Belt, pulleys and cables at the back of a robot's elbow need a cover that opens for service and keeps out dust and splashes. The housing's rear face is flat and lies 52 mm behind the elbow's hinge axis; with y measured up from that axis and x across, its outline runs from y = −60 to 93 and x = ±50, and its M3 threads are at x = ±43, y = 48 and −27. Under the cover a 14.5 mm cable bundle turns round, reaching 35 mm behind the face near the middle.

The whole elbow swings in a gap 106 mm wide, whose floor is 122 mm from the hinge axis with a rubber pad 8 mm high on it. A sponge seal is squeezed to 1.3 mm under the rim. 500 a year.

The room behind the elbow is set by its swing: the pad's face is 114 mm from the hinge axis. I let the cover's upper back follow a curve of about 107 mm round that axis. This clears the pad by about 7 mm and still leaves a dome 40.5 mm deep for the cable bundle.

It is a closed double-curved shell, so I mould it in PC-ABS with a nominal 2.5 mm wall. The section shrinks steadily from the rim to the crown, so it leaves the tool straight back with no slides. At the rim it is 100 mm wide, flush with the housing, and 3 mm clear of the gap on each side.

Four 7 mm notches, open to the sides, let a key reach the screws from behind without breaking into the sealed room. The seats are 2.7 mm over the rim. Each has a hole for a 4.5 mm steel sleeve, 4 mm long, which bears on the housing and sets the seal's squeeze.

The model, in CadQuery:

```python
"""Elbow cover. x runs across and y up from the hinge axis, as in the brief; z = 0 is the rim, 53.3 mm behind that axis, and z runs backward to the crown."""

import math
import cadquery as cq

DRAFT = 1.5  # degrees, castings and mouldings
COVER_WALL = 2.5
COVER_GASKET = 1.3
SLEEVE = {3: 4.5, 4: 6}
SLIP = 0.02
ELBOW_CAP = [(0, -59.5, 92, 50, 3.9), (12, -54, 84.5, 49, 3.8), (23, -45, 75, 46.5, 3.5), (32, -31, 65, 41, 3.1), (38, -13, 55, 31, 2.7), (40.5, 6, 45, 17, 2.4)]
ELBOW_SCREWS = [(43, 48, 0), (-43, 48, 180), (-43, -27, 180), (43, -27, 0)]


def half_section(z, low, high, half, n, side):
    """Half the outline across Z at z: from low to high in Y, half wide in X; n: 2 an ellipse, 6 nearly square. It leans in from the middle plane by the draft."""
    mid, reach = (low + high) / 2, (high - low) / 2
    lean = min(math.tan(math.radians(DRAFT)) * half, 0.5 * reach)
    turns = [k * math.pi / 400 for k in range(401)]
    rise = [abs(math.sin(t)) ** (2 / n) if 0 < k < 400 else 0 for k, t in enumerate(turns)]
    fine = [
        cq.Vector(side * half * r, mid + (reach - lean * r) * math.copysign(abs(math.cos(t)) ** (2 / n), math.cos(t)), z)
        for t, r in zip(turns, rise)
    ]
    run = [0]
    for a, b in zip(fine, fine[1:]):
        run.append(run[-1] + (b - a).Length)
    points = [fine[0]]
    for k in range(1, 16):
        s = run[-1] * k / 16
        i = max(j for j, d in enumerate(run) if d <= s)
        points.append(fine[i] + (fine[i + 1] - fine[i]) * ((s - run[i]) / (run[i + 1] - run[i])))
    points.append(fine[-1])
    ways = [cq.Vector(way * side * half, -lean, 0).normalized() * (run[-1] / 16) for way in (1, -1)]
    return cq.Edge.makeSpline(points, tangents=ways, parameters=list(range(17)), scale=False)


def even(rows, count):
    """Rows at even steps, on curves that pass through the given ones and never overshoot them."""
    steps = [math.hypot(b[0] - a[0], max(abs(v - u) for u, v in zip(a[1:4], b[1:4]))) for a, b in zip(rows, rows[1:])]
    rates = [[(v - u) / h for u, v in zip(a, b)] for a, b, h in zip(rows, rows[1:], steps)]
    slopes = [rates[0], *([2 * p * q / (p + q) if p * q > 0 else 0 for p, q in zip(a, b)] for a, b in zip(rates, rates[1:])), rates[-1]]
    out = []
    for i in range(count):
        s, k = i * sum(steps) / (count - 1), 0
        while k < len(steps) - 1 and s > steps[k]:
            s, k = s - steps[k], k + 1
        t, h = s / steps[k], steps[k]
        out.append([
            (1 + 2 * t) * (1 - t) ** 2 * a + t * (1 - t) ** 2 * h * p + t * t * (3 - 2 * t) * b + t * t * (t - 1) * h * q
            for a, b, p, q in zip(rows[k], rows[k + 1], slopes[k], slopes[k + 1])
        ])
    return out


def inside(rows, wall):
    """The rows of the room that a wall leaves."""
    near = [(rows[max(k - 1, 0)], rows[min(k + 1, len(rows) - 1)]) for k in range(len(rows))]
    thick = [[wall * min(math.hypot(1, (b[i] - a[i]) / (b[0] - a[0])), 2) for i in (1, 2, 3)] for a, b in near]
    return [(r[0], r[1] + t[0], r[2] - t[1], r[3] - t[2], r[4]) for r, t in zip(rows, thick)]


def lofted(rows, count=14):
    """A smooth solid along Z through rows (z, low, high, half, n), the same to both sides of the middle plane."""
    wires = [cq.Wire.assembleEdges([half_section(*r, 1), half_section(*r, -1)]) for r in even(rows, count)]
    return cq.Workplane(obj=cq.Solid.makeLoft(wires))


def notch(spot, width, z0, z1, taper):
    """A groove round a screw that opens toward the cover's edge."""
    x, y, way = spot
    out = (math.cos(math.radians(way)), math.sin(math.radians(way)), 0)
    c = 3 / 30  # the sides spread by 3 mm in 30
    s = math.sqrt(1 - c * c)

    def outline(plane, r):
        far = r + 3
        return (
            plane.moveTo(-c * r, -s * r)
            .lineTo(30 - c * far, -s * far)
            .lineTo(30 - c * far, s * far)
            .lineTo(-c * r, s * r)
            .threePointArc((-r, 0), (-c * r, -s * r))
            .close()
        )

    foot = outline(cq.Workplane(cq.Plane((x, y, z0), out, (0, 0, 1))), width / 2)
    grown = width / 2 + (z1 - z0) * math.tan(math.radians(taper))
    return outline(foot.workplane(offset=z1 - z0), grown).loft(ruled=True)


SMALL_SEAT = 4 - COVER_GASKET

rows = [(z - COVER_WALL * k / 5 - 2 * (k == 0), *r[1:]) for k, ((z, *_), r) in enumerate(zip(ELBOW_CAP, inside(ELBOW_CAP, COVER_WALL)))]
rows = [
    (r[0], *(a + (b - a) * (1, 1, 0.75, 0.55, 0.3, 0.2)[k] for a, b in zip(c[1:4], r[1:4])), r[4])
    for k, (r, c) in enumerate(zip(rows, ELBOW_CAP))
]
outer = lofted(ELBOW_CAP)
room = lofted(rows)

# the hole for a screw's sleeve
r = SLEEVE[3] / 2
sleeve = (
    cq.Workplane("XZ")
    .polyline([(0, -1), (r - SLIP, -1), (r - SLIP, 0), (r + 0.015, SMALL_SEAT + 1), (0, SMALL_SEAT + 1)])
    .close()
    .revolve(360, (0, 0), (0, 1))
)

for spot in ELBOW_SCREWS:
    outer = outer.cut(notch(spot, 7, SMALL_SEAT, 70, 1), clean=False)
    outer = outer.cut(sleeve.translate((spot[0], spot[1], 0)), clean=False)
    room = room.cut(notch(spot, 7 + 2 * COVER_WALL - 1, -3, 71, 1), clean=False)

result = outer.cut(room, clean=False)
```
